On a robot's turning column, cables branch inside a covered junction. This part carries all of it. Coordinates are the column's, in mm; z = 0 is the top of three mounting pads.

- Pads with M8 threads at (−25, 375), (165, 345) and (110, 390).
- Cover: rim 412 × 228 with corners of 108 radius, centred on (110, 398). It rises 92 and takes M5 screws at (272, 481), (−52, 481), (190, 292) and (30, 292).
- Terminal box: two M6 screws at (12, 425) and (80, 425). The harness comes up into it at (46, 356) and needs a 64 hole.
- A signal box of 220 × 62, weighing 0.9 kg, stands on edge above the cover, with M6 threads 160 apart in its back.
- One earth point and one M4 cable clip at (276, 388).
- Column speed 180°/s. 1,000 a year.

One plate with one bend does both jobs: the flat part lies on the pads under the cover, and a flange at the rear stands up behind it to carry the signal box.

The outline follows the cover's rim. The bend starts at y = 515.5, 3.5 mm beyond that rim, so the cover sits flat. The flange is 230 mm wide, 5 mm more than the signal box at each side, and 165 mm high. Its holes at z = 130 put the box's lower edge just above the cover.

I use 6.35 mm S235. The load is small, but the thickness gives M6 six turns of thread, so terminal box, cover, clip and earth lug need no nuts underneath, where the column is in the way. The inside bend radius of 6.5 mm is about one thickness.

It is laser-cut, bent, then drilled and tapped. Its open edges are broken before painting, since cables lie against them.

CAD program (FreeCAD, mm):

```python
"""Junction tray."""

import math
import FreeCAD as App
import Part
from FreeCAD import Vector

X = Vector(1, 0, 0)
Y = Vector(0, 1, 0)


def outline(*corners):
    """A flat face through corners (x, y), or (x, y, radius) where they are rounded."""
    points, ends, edges = [Vector(c[0], c[1], 0) for c in corners], [], []
    for k, here in enumerate(points):
        back = (points[k - 1] - here).normalize()
        on = (points[(k + 1) % len(points)] - here).normalize()
        radius, half = sum(corners[k][2:]), back.getAngle(on) / 2
        if radius:
            reach = radius / math.tan(half)
            middle = here + (back + on).normalize() * (radius / math.sin(half) - radius)
            ends.append((here + back * reach, here + on * reach, middle))
        else:
            ends.append((here, here, None))
    last = ends[-1][1]
    for a, b, middle in ends:
        edges.append(Part.LineSegment(last, a).toShape())
        if middle is not None:
            edges.append(Part.Arc(a, middle, b).toShape())
        last = b
    return Part.Face(Part.Wire(edges))


CLEARANCE = {3: 3.4, 4: 4.5, 5: 5.5, 6: 6.6, 8: 9, 10: 11, 12: 13.5, 16: 17.5, 20: 22}

HARNESS_WAY_D = 64
TRAY_T = 6.35
TRAY_SCREWS = ((-25, 375), (165, 345), (110, 390))
BLOCK_AT = (46, 395)
HARNESS_WAY = (BLOCK_AT[0], BLOCK_AT[1] - 39)
JUNCTION_AT = (110, 398)
TRAY_BACK, TRAY_FLANGE, TRAY_UP, TRAY_BEND_R = 522, (10, 240), 165, 6.5
JUNCTION_SCREWS = tuple((JUNCTION_AT[0] + x, JUNCTION_AT[1] + y) for x, y in ((162, 83), (-162, 83), (80, -106), (-80, -106)))
TRAY_EARTH = (-60, 440)
USER_BOX = Vector(125, TRAY_BACK, 130)
LEAD_CLIP = (276, JUNCTION_AT[1])
CLIP_SCREW = (LEAD_CLIP[0], LEAD_CLIP[1] - 10)
BLOCK_SCREWS = tuple((BLOCK_AT[0] + x, BLOCK_AT[1] + 30) for x in (34, -34))
USER_BOX_SCREWS = (-80, 80)
TRAY_OUTLINE = (
    (-106, 283, 105), (326, 283, 105), (326, 500, 80),
    (TRAY_FLANGE[1], TRAY_BACK - 10), (TRAY_FLANGE[1], TRAY_BACK - TRAY_BEND_R),
    (TRAY_FLANGE[0], TRAY_BACK - TRAY_BEND_R), (TRAY_FLANGE[0], TRAY_BACK - 10),
    (-106, 500, 80))

left, right = TRAY_FLANGE
root = TRAY_BEND_R + TRAY_T
bend_y = TRAY_BACK - TRAY_BEND_R

plate = outline(*TRAY_OUTLINE).extrude(Vector(0, 0, TRAY_T))

section = Part.Face(Part.makePolygon([
    Vector(left, bend_y, 0), Vector(left, bend_y, TRAY_T),
    Vector(right, bend_y, TRAY_T), Vector(right, bend_y, 0),
    Vector(left, bend_y, 0)]))
bend = section.revolve(Vector(0, bend_y, root), X, 90)

flange = outline((left, root), (right, root), (right, TRAY_UP, 10), (left, TRAY_UP, 10))
flange = flange.rotated(Vector(0, 0, 0), X, 90).translated(Vector(0, TRAY_BACK + TRAY_T, 0))
flange = flange.extrude(Vector(0, -TRAY_T, 0))

tray = plate.multiFuse([bend, flange]).removeSplitter()

holes = []
for d, places in (
        (HARNESS_WAY_D, (HARNESS_WAY,)),
        (CLEARANCE[8], TRAY_SCREWS),
        (5, JUNCTION_SCREWS),
        (6, BLOCK_SCREWS),
        (4, (TRAY_EARTH, CLIP_SCREW))):
    holes += [Part.makeCylinder(d / 2, TRAY_T + 2, Vector(x, y, -1)) for x, y in places]
for x in USER_BOX_SCREWS:
    holes.append(Part.makeCylinder(CLEARANCE[6] / 2, TRAY_T + 2, USER_BOX + Vector(x, -1, 0), Y))

result = tray.cut(holes)
Part.show(result)
```
